The jaw of an air-driven finger folds over the rim of a warm plastic moulding. Datum: hinge axis; z toward the tip when open, y toward the gripping side.

- Hinge: fixed 2.5 mm dowel between cheeks 11.2 mm apart. The cheeks end 2.5 mm above and in front of the axis, with a 1.5 mm corner radius.
- Drive: 3 x 10 mm dowel carried by the jaw at y −8.02, z −8.75. A 3.4 mm thick slotted blade pushes it midway between the cheeks.
- Space below the hinge: 13 mm wide, y −15 to −1.9, down to z −13.
- Swing 95 degrees. When shut, the jaw reaches at least 15 mm past the body's front at y 2.5.
- Pads: four studs for 3.5 mm holes, 9 mm across by 7 mm along.
- Design load: 1.9 N m, taken as 95 N at 20 mm from the hinge; up to 256 N on the hinge.
- Quantity: 2,000 a year.

Crank length and swing depend on two parallel holes, so both are made in one milling set-up, from 6061-T6 bar.

The lug is 11 mm wide, and a 3.6 mm fork lets the blade through. On the two 3.7 mm prongs, 256 N gives 14 MPa at the hinge. One prong grips the drive pin in a 2.98 mm hole. The other has 3.02 mm, so pressing doesn't bend that prong into the fork.

Full 20 mm width starts 3.2 mm from the hinge, clear of the cheeks' rounded corners at 2.9 mm. The tip is 20 mm out and reaches 17 mm past the body.

The back slopes at 21 degrees: thin at the tip, deep toward the hinge, where bending grows. A 16 x 15 mm pocket in the back gives room behind the pad holes and leaves a 2 mm plate between 2 mm ribs. The ribs alone would see most stress 7 mm from the tip, where they are 5.4 mm deep: 95 × 7 / 19.4 = 34 MPa.

CAD program (build123d, mm):

```python
"""Jaw. The hinge is the x axis."""

import math
from build123d import *

LENGTH = 103
BLOCK_Z = 76.5
BLOCK_H = 9
BLOCK_TOP = BLOCK_Z + BLOCK_H
SWING = 95
STROKE = 17.5
HINGE_INSET = 2.5  # from the top and the front of the block
HINGE_Z = BLOCK_TOP - HINGE_INSET
CRANK_Z = -STROKE / 2
CRANK_Y = CRANK_Z / math.tan(math.radians(SWING / 2))
HINGE_BEARING_D = 2.55  # reamed, turns on the hinge pin
PIN_SEAT_D = 2.98  # reamed, grips the drive pin in the prong that lies on the anvil
PIN_GUIDE_D = 3.02  # reamed, a slip fit in the other prong, so that pressing doesn't bend it
HOLE_CHAMFER = 0.3  # lead-in for a pin
JAW_W = 20
JAW_REACH = LENGTH - HINGE_Z
JAW_SHOULDER = 3.2
WEDGE_ANGLE = 21
TIP_R = 2
PLATE_T = 2
POCKET_W, POCKET_L, POCKET_R = 16, 15, 3.5
HOLE_D, HOLE_PITCH_X, HOLE_PITCH_Z, HOLE_FROM_TIP = 3.5, 9, 7, 4.5
LUG_W = 11
EYE_R = 3  # round the drive pin
CHIN_ANGLE, LUG_FRONT, THROAT_R = 45, -4, 3.2
FORK_W, FORK_TOP = 3.6, 1.8
FORK_LEAD, FORK_LEAD_D, FORK_LEAD_END = 0.4, 6, -6  # leads the blade in from the front


def side_planes(width, y, z):
    """The two planes, looking outward, in which a cross hole leaves a piece of that width."""
    return [Plane((side * width / 2, y, z), z_dir=(side, 0, 0)) for side in (1, -1)]


def jaw_outline():
    """The jaw from the side: x points to the gripping face, y to the tip, and the hinge is the origin."""
    with BuildSketch() as side:
        with BuildLine():
            eye = CenterArc((CRANK_Y, CRANK_Z), EYE_R, 180 - WEDGE_ANGLE, 90 + WEDGE_ANGLE + CHIN_ANGLE)
            chin = PolarLine(eye @ 1, LUG_FRONT - (eye @ 1).X, CHIN_ANGLE, length_mode=LengthMode.HORIZONTAL)
            back = PolarLine(eye @ 0, JAW_REACH - (eye @ 0).Y, 90 - WEDGE_ANGLE, length_mode=LengthMode.VERTICAL)
            FilletPolyline(chin @ 1, (LUG_FRONT, -HINGE_INSET), (0, -HINGE_INSET), radius=THROAT_R)
            nose = CenterArc((0, 0), HINGE_INSET, -90, 90)
            Polyline(nose @ 1, (HINGE_INSET, JAW_REACH), back @ 1)
        make_face()
        fillet(side.vertices().group_by(Axis.Y)[-1].sort_by(Axis.X)[0], TIP_R)
    return side.sketch


floor = Plane.XZ.offset(PLATE_T - HINGE_INSET)
with BuildPart() as jaw:
    with BuildSketch(Plane.YZ):
        add(jaw_outline())
    extrude(amount=JAW_W / 2, both=True)
    with BuildSketch(Plane.XY.offset(JAW_SHOULDER)):  # narrowed to the lug below the shoulders
        Rectangle(2 * JAW_W, 2 * JAW_W)
        Rectangle(LUG_W, 2 * JAW_W, mode=Mode.SUBTRACT)
    extrude(amount=-JAW_REACH, mode=Mode.SUBTRACT)
    with BuildSketch(floor):  # pocket, open at the tip
        with Locations((0, JAW_REACH)):
            RectangleRounded(POCKET_W, 2 * POCKET_L, POCKET_R)
    extrude(amount=JAW_W, mode=Mode.SUBTRACT)
    with Locations(floor * Pos(0, JAW_REACH - HOLE_FROM_TIP - HOLE_PITCH_Z / 2)):  # holes for a pad's studs
        with GridLocations(HOLE_PITCH_X, HOLE_PITCH_Z, 2, 2):
            Hole(HOLE_D / 2)
    with BuildSketch(Plane.XZ):  # fork
        with Locations((0, FORK_TOP - JAW_REACH / 2)):
            SlotOverall(JAW_REACH, FORK_W, rotation=90)
    extrude(amount=JAW_W, both=True, mode=Mode.SUBTRACT)
    flare = (FORK_LEAD_D - FORK_W) / 2
    with BuildSketch(Plane.XZ.offset(FORK_LEAD - flare - LUG_FRONT)):  # its lead-in
        with Locations((0, FORK_LEAD_END - JAW_REACH / 2)):
            SlotCenterToCenter(JAW_REACH, FORK_LEAD_D, rotation=90)
    extrude(amount=flare, taper=45, mode=Mode.SUBTRACT)
    for y, z, d, depth in ((0, 0, HINGE_BEARING_D, LUG_W), (CRANK_Y, CRANK_Z, PIN_GUIDE_D, LUG_W / 2)):
        with Locations(side_planes(LUG_W, y, z)[0]):  # hinge bearing, and the drive pin's guide
            CounterSinkHole(d / 2, d / 2 + HOLE_CHAMFER, depth, 90)
    with Locations(side_planes(LUG_W, CRANK_Y, CRANK_Z)[1]):  # drive pin's seat
        Hole(PIN_SEAT_D / 2, LUG_W / 2)

result = jaw.part
```
